The collar is the glossy black trim at the base of a display robot's neck. It hides the joint between neck and torso, and should dip towards the front like a neckline. It stands still while the neck post turns above it.

Take the neck axis and the ledge on the fixed neck sleeve as datum, z up. The ledge runs from radius 19.1 to 20 mm. Above it the sleeve stays at 19.1 up to z 2.4, then flares in through a 4 mm convex and a 3 mm concave arc to radius 15.6 at z 8.5. The turning band starts at z 9.2. The torso panels leave a 45.5 mm round opening. Below, the frame's cup spans radius 20.1 to 22.2 with its top at z −0.2; it has a 28 mm gap at the back, which can set the collar's direction.

It carries no working load, only handling. We need 40 a year for indoor use.

With no load to carry, appearance decides. The sloping neckline is not a turned shape, so I print the collar in PA12 powder, smooth it and paint it gloss black. The bonding face stays masked.

The outside is 45.2 mm across, 0.15 mm clear of the panels all round. The rim stands 8.9 mm high at the back, just under the turning band, and a 13° cut brings it nearly 6 mm lower at the front. Inside the rounded rim the dish falls into the sleeve's flare, at 18° at the back and, because of the cut, at only 5° at the front. The bore follows that flare with 0.1 mm for adhesive, and the foot sits on the sleeve's ledge.

A round collar could be bonded on with its dip off centre. A curved key, 2 mm deep and 27.6 mm wide, therefore drops into the cup's 28 mm gap and points the neckline forward.

The model, in CadQuery:

```python
"""Collar. The dish that the neck flares into; its rim is rounded, and dips to the front.

Heights count from the floor under the robot: the sleeve's ledge lies at z 158.7. The front is toward -y.
"""

import math
import cadquery as cq

BOND = 0.1  # glue line, and the key's play round the sleeve
COLLAR_D, COLLAR_TOP, COLLAR_SIDE_Z, COLLAR_SLANT = 45.2, 167.6, 166.5, 13
COLLAR_FOOT, DISH_R, DISH_SLOPE, RIM_ROUND, RIM_DROP = 158.7, 20.7, 18, 2.6, 1.3
SLEEVE_R, FLARE_Z, COVE_R, BELL_R, FLARE_TURN = 15.6, 167.2, 3, 4, 60  # the black neck runs out through a cove into a bell
SKIRT_D = 40
FAR = 400


def turned(profile):
    """A turned piece from (radius, z); a third number is the radius of an arc that ends there."""
    half = cq.Workplane("XZ").moveTo(*profile[0])
    for point in profile[1:]:
        half = half.radiusArc(point[:2], point[2]) if len(point) > 2 else half.lineTo(*point)
    return half.close().revolve(360, (0, 0, 0), (0, 1, 0))


FLARE_OUT, FLARE_DOWN = 1 - math.cos(math.radians(FLARE_TURN)), math.sin(math.radians(FLARE_TURN))


def bell(grow=0.0):
    """The neck's flare from its foot up, or a line so far outside it."""
    foot, cove = SLEEVE_R + (COVE_R + BELL_R) * FLARE_OUT + grow, COVE_R - grow
    return [
        (foot, COLLAR_FOOT),
        (foot, FLARE_Z - (COVE_R + BELL_R) * FLARE_DOWN),
        (SLEEVE_R + grow + cove * FLARE_OUT, FLARE_Z - cove * FLARE_DOWN, -BELL_R - grow),
        (SLEEVE_R + grow, FLARE_Z, cove),
        (SLEEVE_R + grow, COLLAR_TOP),
    ]


GEAR_GAP_HALF = 14

outer, inner = COLLAR_D / 2, SLEEVE_R - 2
sunk = (DISH_R - inner) * math.tan(math.radians(DISH_SLOPE))
neckline = (
    turned([(inner, -20), (outer + 1, -20), (outer + 1, -RIM_DROP), (DISH_R, 0, -RIM_ROUND), (inner, -sunk)])
    .rotate((0, 0, 0), (1, 0, 0), COLLAR_SLANT)
    .translate((0, 0, COLLAR_SIDE_Z))
)
key = (  # it lies in a gap of the frame's cup
    cq.Workplane("XY", origin=(0, 0, COLLAR_FOOT - 2))
    .circle((COLLAR_D - 0.8) / 2)
    .circle(SKIRT_D / 2 + BOND)
    .extrude(2)
    .intersect(cq.Workplane("XY").box(2 * (GEAR_GAP_HALF - 0.2), FAR, FAR, centered=(True, False, False)))
)
collar = (
    turned([
        (inner, COLLAR_FOOT),
        (outer, COLLAR_FOOT),
        (outer, COLLAR_TOP - RIM_DROP / 3),
        (DISH_R, COLLAR_TOP, -RIM_ROUND),
        (inner, COLLAR_TOP - sunk),
    ])
    .intersect(neckline)
    .cut(turned([(0, COLLAR_FOOT), *bell(BOND), (0, COLLAR_TOP)]))
    .union(key)
)

result = collar
```
